Design the rear end wall of a servo motor. It locates the shaft and carries the holding brake inside and the encoder outside. Stations are in mm from the housing's rear face, outward positive.

- Housing: bore 172, 11 deep; four M8 at (±77.8, ±54.5); 4 mm dowel at (53.3, 76.2); O-ring 168 x 2.
- Bearing 62 x 16, from -6 to 10, with a picked shim of 0.2 to 0.8 behind it. A clamping cap 82 across lies on its inner side, with four M4 threads on a 36.5 radius at 45° and a 4 mm dowel 36.5 below the axis.
- Brake: seat at -12, recess 102 across and 2 deep, four M5 threads on a 46.5 radius, the first at 22.5°, and a 4 mm dowel 46.5 above the axis.
- Encoder cover: bore 104, face at 13, with an O-ring 104 x 2 in a rebate 108.6 across and 1.6 deep; four M4 on a 57.5 radius at 45°.
- Encoder's spring arm: plane at 22, two M3 at ±41.
- Loads: 0.5 kN radial, 420 N axial, 70 N m from the brake.
- IP65; 3,000 a year.

Many faces at different depths and a repeatable 3,000 a year point to a die casting. A380 with an end wall of 4.5 to 5 mm and four inner ribs fills well and is stiff enough for these modest loads. Only the mating faces carry 0.5 mm of stock for turning.

Spigot, brake ring and bearing seat all open inward, so they can be turned in one clamping and run true to each other. The brake centres on a 101.92 mm ring.

The hub's face lies at -5.4, which is 0.6 mm behind the bearing's inner edge with a 0.5 mm shim. The ring still stands 0.3 mm proud on the thinnest shim. A bearing of normal class may be 0.12 mm narrow, and even then 0.18 mm is left for the cap to clamp. With 0.4 mm in place of 0.6, the cap could lie on the casting and leave the narrowest ring 0.02 mm loose.

Screws for cap and brake pass through from outside, as the threads are in those two parts. Outside, a 103.4 mm step centres the cover, and two bosses lift the spring arm to its plane.

CAD program (CadQuery, mm):

```python
"""Rear shield.

z = 0 is the housing's rear face, z points outward and y upward.
A size that ends in _X is a station from the motor's flange face, which lies 442 ahead of z = 0.
"""

from math import cos, hypot, radians, sin, tan
import cadquery as cq

SLIP = 0.08  # clearance of pilots, on the diameter
H7 = 0.02
STOCK = 0.5
PIN_DRAFT = 2  # of core pins
LEAD = 0.5  # lead-in chamfer
PITCH = {2.5: 0.45, 3: 0.5, 4: 0.7, 5: 0.8, 8: 1.25, 12: 1.75}
TAP_DRILL = {2.5: 2.05, 3: 2.5, 4: 3.3, 5: 4.2, 8: 6.8, 12: 10.2}
CLEARANCE = {2.5: 2.9, 3: 3.4, 4: 4.5, 5: 5.5, 8: 9}
DRILL_POINT = 140
FLANGE_T = 18
SHIM_T = 0.5
RIBS = 8
HOUSING_L = 424
REAR_X = FLANGE_T + HOUSING_L
SPIGOT_D = 172
SPIGOT_BORE = 162
SPIGOT_L = 10
SPIGOT_GROOVE_D = 168.8
SPIGOT_GROOVE_W = 2.65
SPIGOT_GROOVE_AT = 4
TIE_R = 95
TIE_ANGLE = 35
TIE_M = 8
DOWEL_R = 93
DOWEL_ANGLE = 55
DOWEL_D = 4
DOWEL_DEPTH = 7
DOWEL_HOLE = 4.3
BRAKE_PILOT_D = 102
BRAKE_RING_L = 3
BRAKE_SEAT_X = 430
BRAKE_SCREW_R = 46.5
BRAKE_SCREW_ANGLE = 22.5
BRAKE_M = 5
REAR_D, REAR_T, REAR_EDGE_R, EAR_D, SMALL_EAR_D = 186, 11, 2, 18, 10
REAR_WALL, REAR_RIB_T, RIM_GROOVE_D, BOSS_D = 5, 3.5, 179, 10
REAR_BEARING = (30, 62, 16)  # 6206
REAR_BEARING_X, REAR_HUB_D, REAR_LIP_D = 436, 72, 52
CAP_D = 82
CAP_SCREW_R = 36.5
CAP_M = 4
CAP_NIP = 0.6  # the outer ring stands so far proud of the hub on a 0.5 shim; on a 0.2 shim, a ring 0.12 narrow still stands 0.18 proud
COVER_SEAT_D, COVER_SEAT_X, PLATEAU_D, PLATEAU_X = 128, 455, 103.4, 458
ARM_X = 464
ARM_BOSS_D = 7
ARM_SCREW_R = 41
ARM_M = 3
COVER_THREAD, COVER_BOSS_D = 11, 8
COVER_SCREW_R = 57.5
COVER_M = 4


def polar(r, angle):
    return r * cos(radians(angle)), r * sin(radians(angle))


def square(r, first=45):
    """Four places on a circle."""
    return [polar(r, first + 90 * k) for k in range(4)]


def mirrored(r, angle):
    """Four places on a circle, symmetric about both axes."""
    return [polar(r, a) for a in (angle, 180 - angle, 180 + angle, -angle)]


TIES = mirrored(TIE_R, TIE_ANGLE)
SMALL_EARS = mirrored(DOWEL_R, DOWEL_ANGLE)
DOWEL = SMALL_EARS[0]
CAP_SCREWS = square(CAP_SCREW_R)
BRAKE_SCREWS = square(BRAKE_SCREW_R, BRAKE_SCREW_ANGLE)
CAP_DOWEL, BRAKE_DOWEL = (0, -CAP_SCREW_R), (0, BRAKE_SCREW_R)
COVER_SCREWS = square(COVER_SCREW_R)
ARM_SCREWS = [(-ARM_SCREW_R, 0), (ARM_SCREW_R, 0)]


def half_section(*points):
    """The half section of a round piece, from (radius, z) or (radius, z, corner radius)."""
    outline = [p[:2] for p in points]
    section = cq.Sketch().polygon(outline + outline[:1])
    for r, z, *corner in points:
        if corner:
            nearest = cq.selectors.NearestToPointSelector((r, z, 0))
            section = section.reset().vertices(nearest).fillet(corner[0])
    return section.reset()


def turned(*points):
    """A round piece about the z axis, from the points of its half section."""
    return cq.Workplane("XZ").placeSketch(half_section(*points)).revolve(360, (0, 0, 0), (0, 1, 0))


def point_length(d):
    return d / 2 / tan(radians(DRILL_POINT / 2))


def drill_depth(m, thread):
    return thread + 2 * PITCH[m]


def blind_hole(d, depth, way=1):
    """A drilled hole from z = 0, in a face that looks along +z or -z."""
    return turned((0, 0), (d / 2, 0), (d / 2, -way * depth), (0, -way * (depth + point_length(d))))


def tapped_hole(m, thread):
    """A blind tapped hole from z = 0 down."""
    return blind_hole(TAP_DRILL[m], drill_depth(m, thread)).union(cq.Workplane("XY").circle(m / 2).extrude(-thread))


def core_pins(z, way, places, d, depth):
    """Cored holes, d across at a face that looks along +z or -z."""
    return cq.Workplane("XY", origin=(0, 0, z)).pushPoints(places).circle(d / 2).extrude(-way * depth, taper=PIN_DRAFT)


def spigot_outline(face, way):
    """The turned spigot with its O-ring groove, from the shield's face to its end."""
    r, root, near = (SPIGOT_D - SLIP) / 2, SPIGOT_GROOVE_D / 2, SPIGOT_GROOVE_AT
    far = near + SPIGOT_GROOVE_W
    return [(x, face + way * z) for x, z in [(r, 0), (r, near), (root, near), (root, far), (r, far), (r, SPIGOT_L - 1), (r - 1, SPIGOT_L)]]


HUB_END, RING_END = REAR_BEARING_X + CAP_NIP - REAR_X - STOCK, BRAKE_SEAT_X - REAR_X - STOCK
PAD_TOP, PLATEAU = COVER_SEAT_X - REAR_X + STOCK, PLATEAU_X - REAR_X
REAR_FLOOR_X = REAR_BEARING_X + REAR_BEARING[2] + SHIM_T
HUB_FLOOR, REAR_WEB = REAR_FLOOR_X - REAR_X - STOCK, REAR_T - REAR_WALL
REAR_PINS = [(-STOCK, -1, SMALL_EARS, DOWEL_D - 0.6, DOWEL_DEPTH), (REAR_T, 1, TIES, TIE_M + 0.3, REAR_T + STOCK), (PAD_TOP, 1, COVER_SCREWS, COVER_M - 1, 9),
             *[(z, way, places, m, (PLATEAU - end) / 2) for places, m, end in ((CAP_SCREWS, CAP_M, HUB_END), (BRAKE_SCREWS, BRAKE_M, RING_END)) for z, way in ((end, -1), (PLATEAU, 1))]]


def rear_shield_casting():
    seat, lip, hub = REAR_BEARING[1] / 2 - STOCK, REAR_LIP_D / 2 - STOCK, REAR_HUB_D / 2
    spigot, room, ring = SPIGOT_D / 2 + STOCK, SPIGOT_BORE / 2, BRAKE_PILOT_D / 2 + STOCK
    groove, pad, ceiling = RIM_GROOVE_D / 2, COVER_SEAT_D / 2, PLATEAU - REAR_WALL + 0.5
    outline = (
        cq.Sketch()
        .circle(REAR_D / 2)
        .push(TIES)
        .circle(EAR_D / 2)
        .reset()
        .push(SMALL_EARS)
        .circle(SMALL_EAR_D / 2)
        .reset()
        .clean()
        .vertices()
        .filter(lambda v: abs(v.Center().y) > 1 and abs(hypot(v.Center().x, v.Center().y) - REAR_D / 2) < 0.01)
        .fillet(3)
        .reset()
    )
    casting = (
        cq.Workplane("XY", origin=(0, 0, -STOCK))
        .placeSketch(outline)
        .extrude(REAR_T + STOCK, taper=1.5)
        .faces(">Z")
        .edges()
        .fillet(REAR_EDGE_R)
        .cut(cq.Workplane("XY").cylinder(3 * REAR_T, groove + 0.5))
    )
    casting = casting.union(turned(
        (lip, HUB_FLOOR), (seat - 0.3, HUB_FLOOR, 0.8), (seat + 0.2, HUB_END), (hub - 0.5, HUB_END), (hub + 0.1, ceiling, 1),
        (ring - 5.2, ceiling, 1), (ring - 4.4, RING_END), (ring - 0.2, RING_END), (ring + 0.3, PAD_TOP - REAR_WALL, 1), (pad - 2, PAD_TOP - REAR_WALL, 3), (pad + 1, REAR_WEB, 3),
        (room - 0.6, REAR_WEB, 1), (room, -SPIGOT_L), (spigot - 0.2, -SPIGOT_L), (spigot + 0.3, REAR_WEB + 1, 0.8), (groove - 0.4, REAR_WEB + 1, 0.8), (groove, -STOCK),
        (groove + 1, -STOCK), (groove + 1, REAR_T), (pad + 0.2, REAR_T, 1), (pad, PAD_TOP), (PLATEAU_D / 2 + STOCK, PAD_TOP, 0.8), (PLATEAU_D / 2 + 0.3, PLATEAU), (lip + 0.3, PLATEAU)))
    for places, d, end in ((CAP_SCREWS, BOSS_D, HUB_END), (BRAKE_SCREWS, BOSS_D + 0.4, RING_END), (COVER_SCREWS, COVER_BOSS_D + 0.6, -1.5), ([CAP_DOWEL], BOSS_D - 1, HUB_END), ([BRAKE_DOWEL], BOSS_D - 1, RING_END)):
        bosses = cq.Workplane("XY", origin=(0, 0, ceiling + 0.5)).pushPoints(places).circle(d / 2).extrude(end - ceiling - 0.5, taper=1.5)
        casting = casting.union(bosses)
    ribs = (
        cq.Workplane("XY", origin=(0, 0, REAR_T - 1))
        .polarArray((ring + room) / 2, 0, 360, RIBS // 2)
        .rect(room - ring + 4, REAR_RIB_T + 0.5)
        .extrude(-REAR_T - SPIGOT_L + 3, taper=1.5)
    )
    arm_bosses = cq.Workplane("XY", origin=(0, 0, PLATEAU)).pushPoints(ARM_SCREWS).circle(ARM_BOSS_D / 2).extrude(ARM_X - PLATEAU_X, taper=3)
    casting = casting.union(ribs).union(arm_bosses)
    for pins in REAR_PINS:
        casting = casting.cut(core_pins(*pins))
    return casting


def rear_shield_bore():
    """The bearing cap's pilot, the hub's face, the bearing seat and the lip, from the inside outward."""
    cap, seat, lip = (CAP_D + 2 * SLIP) / 2, (REAR_BEARING[1] + H7) / 2, REAR_LIP_D / 2
    face, floor = REAR_BEARING_X + CAP_NIP - REAR_X, REAR_FLOOR_X - REAR_X
    return [(cap, BRAKE_SEAT_X - REAR_X), (cap, face), (seat + LEAD, face), (seat, face + LEAD), (seat, floor), (lip, floor), (lip, PLATEAU_X - REAR_X)]


INNER_DOWELS = [(CAP_DOWEL, REAR_BEARING_X + CAP_NIP), (BRAKE_DOWEL, BRAKE_SEAT_X)]  # place, and the face's station from the motor's flange face

out, ring, ring_end = TIE_R + EAR_D, (BRAKE_PILOT_D - SLIP) / 2, BRAKE_SEAT_X - REAR_X
seat, plateau = COVER_SEAT_X - REAR_X, PLATEAU_X - REAR_X
shield = (
    rear_shield_casting()
    .cut(turned(*spigot_outline(0, -1), (out, -SPIGOT_L), (out, 0)))
    .cut(turned((0, ring_end - 1), (0, ring_end), (ring - LEAD, ring_end), (ring, ring_end + LEAD), (ring, ring_end + BRAKE_RING_L), (ring + 1, ring_end + BRAKE_RING_L), (ring + 1, ring_end - 1)))
    .cut(turned((0, ring_end), *rear_shield_bore(), (0, plateau)))
    .cut(turned((PLATEAU_D / 2 - LEAD, plateau), (PLATEAU_D / 2, plateau - LEAD), (PLATEAU_D / 2, seat), (COVER_SEAT_D / 2 + 1, seat), (COVER_SEAT_D / 2 + 1, plateau)))
)
for places, m in ((TIES, TIE_M), (CAP_SCREWS, CAP_M), (BRAKE_SCREWS, BRAKE_M)):
    shield = shield.cut(cq.Workplane("XY").pushPoints(places).circle(CLEARANCE[m] / 2).extrude(2 * REAR_T, both=True))
for x, y in COVER_SCREWS:
    shield = shield.cut(tapped_hole(COVER_M, COVER_THREAD).translate((x, y, seat)))
shield = shield.cut(cq.Workplane("XY").pushPoints(ARM_SCREWS).circle(ARM_M / 2).extrude(3 * REAR_T, both=True))
shield = shield.cut(blind_hole(DOWEL_HOLE, DOWEL_DEPTH, -1).translate((*DOWEL, 0)))
for (x, y), station in INNER_DOWELS:
    shield = shield.cut(blind_hole(DOWEL_D - 0.02, DOWEL_DEPTH, -1).translate((x, y, station - REAR_X)))

result = shield
```
